Two wing skins meet edge to edge along the leading edge of a right wing, with a gap of under 0.2 mm. They need something behind that seam to join them. Both are ASA, 0.9 mm thick.

Distances run along the leading edge from the aircraft's centre line. The root rib's flange ends at 111.7 and the wing tip's flange begins at about 886; both lie against the skins, so stay between them. The wing's outer nose radius falls from about 4.4 mm at the root to 2.5 mm at the tip. Six flat ribs between can be stepped to suit, up to 10 mm behind the leading edge.

The joint sees air loads up to 400 Pa, knocks in handling, and -20 to 45 °C, and it mustn't warp the skins. Sixty right wings are built a year.

A thin channel inside the nose gives both skins a surface to be glued to. It is ASA like them, so heat and cold don't set the joint against itself.

The tip decides the thickness. Under a 0.9 mm skin and 0.1 mm of glue, a 2.5 mm nose leaves an outside radius of 1.5 mm. Sheet of 0.6 mm, about 0.5 mm after forming, still follows that with 1 mm inside.

Vacuum-forming gives the tapering section in one length, and the router trims it. The strip reaches back to 9 mm behind the leading edge, which gives each skin a lap of about 8 mm and stays within the ribs' steps. It runs from 112.2 to 885.6 mm, so its ends clear the flanges at root and tip.

The model, in build123d:

```python
"""Right nose strip. It lies along x, with the leading edge at y = 0."""

import functools
import math
from build123d import *

BOND = 0.1  # the strip lies this much nearer the skins than the ribs do, which leaves 0.1 for glue; more here means less glue
ROOT_X, TIP_X = 99, 868  # the panel's seams
LEAD_Z, LEAD_SWEEP, HINGE_Z, HINGE_SWEEP = 413, 14.8, 224.5, 15.5  # both lines at x = 0, swept forward
ROOT_FOIL, TIP_FOIL, CAMBER = (34, 0.64), (22, 0.84), 3  # thickness, and the hinge's share of the chord
EDGE = 1.0  # trailing edges
NOSE_T = 0.5
NOSE_LAP = 9
RIB_INSET = 1.1
FLANGE = 9


def cos(a):
    return math.cos(math.radians(a))


def tan(a):
    return math.tan(math.radians(a))


def block(x0, x1, y0, y1, z0, z1):
    return Solid.make_box(abs(x1 - x0), abs(y1 - y0), abs(z1 - z0), Plane((min(x0, x1), min(y0, y1), min(z0, z1))))


def handed(part, hand):
    """The right-hand piece as it is, or its mirror image for the left."""
    if hand > 0:
        return part
    with BuildPart() as left:
        add(part)
        mirror(about=Plane.XY, mode=Mode.REPLACE)
    return left.part


NOSE = Pos(0, LEAD_Z) * Rot(0, 0, LEAD_SWEEP)  # x along the leading edge


def naca(t):
    """Half the thickness of a four-digit NACA section of unit thickness, at t of its chord."""
    return 5 * (0.2969 * math.sqrt(t) - 0.126 * t - 0.3516 * t ** 2 + 0.2843 * t ** 3 - 0.1036 * t ** 4)


def crowded(count):
    """Shares of a chord, close together at the nose."""
    return [1 - cos(90 * k / count) for k in range(count + 1)]


def aerofoil(x, stations, inset=0.0, swell=None):
    """Points round the section at x, from stations of (y, half thickness, camber), moved in by inset and out by swell."""
    line = [Vector(x, y, c + h) for y, h, c in stations[::-1]] + [Vector(x, y, c - h) for y, h, c in stations[1:]]
    points = []
    for k, p in enumerate(line):
        a, b = line[max(k - 1, 0)], line[min(k + 1, len(line) - 1)]
        way = ((p - a).normalized() if k else Vector()) + ((b - p).normalized() if k < len(line) - 1 else Vector())
        out = Vector(0, -way.Z, way.Y).normalized()
        points.append(p + out * ((swell(p, out) if swell else 0) - inset))
    return points


def skinned(sections):
    """The solid through sections of aerofoil points."""
    wires = [Wire([Edge.make_spline(p, parameters=list(range(len(p)))), Edge.make_line(p[-1], p[0])]) for p in sections]
    return Solid.make_loft(wires, ruled=len(wires) == 2)


def wing_half(x, s):
    """Half the wing's thickness at s of the way from leading edge to hinge."""
    k = (x - ROOT_X) / (TIP_X - ROOT_X)
    return (1 - k) * ROOT_FOIL[0] * naca(s * ROOT_FOIL[1]) + k * TIP_FOIL[0] * naca(s * TIP_FOIL[1])


def wing_stations(x, trail=None, aft=4, set_back=0.0, kept=1.0):
    """From the leading edge to the hinge line, and on to a trailing edge if one is given."""
    lead, hinge = LEAD_Z + x * tan(LEAD_SWEEP) - set_back, HINGE_Z + x * tan(HINGE_SWEEP)
    front = [(lead + s * (hinge - lead), wing_half(x, s) * kept, CAMBER * kept * 6.75 * s * (1 - s) ** 2) for s in crowded(12)]
    return front + [(hinge + (trail - hinge) * k / aft, front[-1][1] + (EDGE / 2 - front[-1][1]) * k / aft, 0) for k in range(1, aft + 1) if trail]


@functools.cache
def wing(x0, x1, inset=0.0):
    """The wing ahead of its hinge line, between two stations."""
    return skinned([aerofoil(x, wing_stations(x), inset) for x in (x0, x1)])


NOSE_STRIP_X = ((ROOT_X + FLANGE) / cos(LEAD_SWEEP) + 0.5, (TIP_X - FLANGE) / cos(LEAD_SWEEP) - NOSE_LAP * tan(LEAD_SWEEP) - 0.5)
hand = 1

with BuildPart() as strip:
    add(NOSE.inverse() * wing(ROOT_X - 10, TIP_X + 10, RIB_INSET - BOND))
    add(block(*NOSE_STRIP_X, -NOSE_LAP, 5, -30, 30), mode=Mode.INTERSECT)
    add(NOSE.inverse() * wing(ROOT_X - 10, TIP_X + 10, RIB_INSET - BOND + NOSE_T), mode=Mode.SUBTRACT)

result = handed(strip.part, hand)
```
